The head of a friendly serving robot is a bright round drum, 300 mm across and 95 high with its lid on, and this is the drum without the lid; 5 are made a year. It stands on a neck whose round top is 150 across, with an M10 tube coming up through the middle and three screw pilots at 28 mm radius, and the nuts on that tube are tightened from inside the drum. The lid is 8 deep and must lie flush with the drum's side, its rolled edge reaching 4.7 mm inward; the front carries a glued face film 82 high, guests will touch every edge, and a push of up to 30 N can come from any side.

A round, bright, thin shell at five a year is a job for spinning: one straight former, with the neck and bead rolled in off it, and no press tool. 5052 aluminium spins well and polishes. At 0.76 mm the drum weighs about 0.34 kg, which matters at the top of a tall robot.

The side is straight, so the face film lies flat on it, but for its top 2 mm, which stand over the rounded shoulder. About 86 mm up, the wall steps in by 5.2 mm. The lid's rolled edge drops into that step with 0.5 mm of play and ends flush. The open top lets a spanner in at the nuts, but it must be a short one, under 140 mm: the wall stands 149 mm from the tube's axis, and a usual 16 mm spanner is about 200 long.

The upper edge is rolled inward to a bead 4.7 mm thick. No hand meets a cut edge when the lid is off, and the bead stiffens the rim against a push.

The floor has a 10.5 mm hole for the tube, whose nut clamps it to the neck. Three 3.8 mm holes take screws that keep the face from turning away from the front.

The model, in build123d:

```python
"""Head drum."""

import math
from build123d import *

SPUN = 0.76  # wall of the drum and of its lid
CLEAR = {2.9: 3.2, 3: 3.4, 3.5: 3.8, 4: 4.5, 5: 5.5, 10: 10.5}
BEAD_R, BEAD_CURL = 1.6, 270  # each spun edge is rolled inward, so that no hand meets the cut
NECK_SCREW_R = 28
NECK_SCREWS = 3
HEAD_D, HEAD_H, HEAD_R, LID_H, LID_PLAY = 300, 95, 3, 8, 0.5


def bolt_circle(radius, first, count=3):
    return [(radius * math.cos(a), radius * math.sin(a)) for a in (math.radians(first + 360 * k / count) for k in range(count))]


NECK_HOLES = bolt_circle(NECK_SCREW_R, 90, NECK_SCREWS)


def mandrel(corners, radii):
    """The inside of a spun shell as (r, z), from the axis outward to the end of its bead."""
    with BuildLine() as line:
        Polyline(*corners)
        for corner, radius in zip(corners[1:], radii):
            fillet(line.vertices().sort_by_distance(corner)[0], radius)
        JernArc(corners[-1], (Vector(corners[-1]) - corners[-2]).normalized(), BEAD_R, BEAD_CURL)
    return Wire(line.edges())


def spun_wall(inside):
    with BuildSketch() as section:
        with BuildLine():
            add(inside.offset_2d(SPUN, side=Side.RIGHT, closed=True))
        make_face()
    return section.sketch


BEAD_D = 2 * (BEAD_R + SPUN)
DRUM_R, DRUM_NECK_R, DRUM_STEP = HEAD_D / 2 - SPUN, HEAD_D / 2 - SPUN - BEAD_D - LID_PLAY, HEAD_H - LID_H - LID_PLAY - 2 * SPUN  # the drum is necked in under the lid, which lies flush
DRUM_LINE = ([(0, 0), (DRUM_R, 0), (DRUM_R, DRUM_STEP), (DRUM_NECK_R, DRUM_STEP), (DRUM_NECK_R, HEAD_H - 2 * SPUN - BEAD_D / 2)], (HEAD_R, BEAD_R, BEAD_D / 2))

with BuildPart() as drum:
    with BuildSketch(Plane.XZ):
        add(spun_wall(mandrel(*DRUM_LINE)))
    revolve(axis=Axis.Z)
    Hole(CLEAR[10] / 2)
    with Locations(*NECK_HOLES):
        Hole(CLEAR[3.5] / 2)

result = drum.part
```
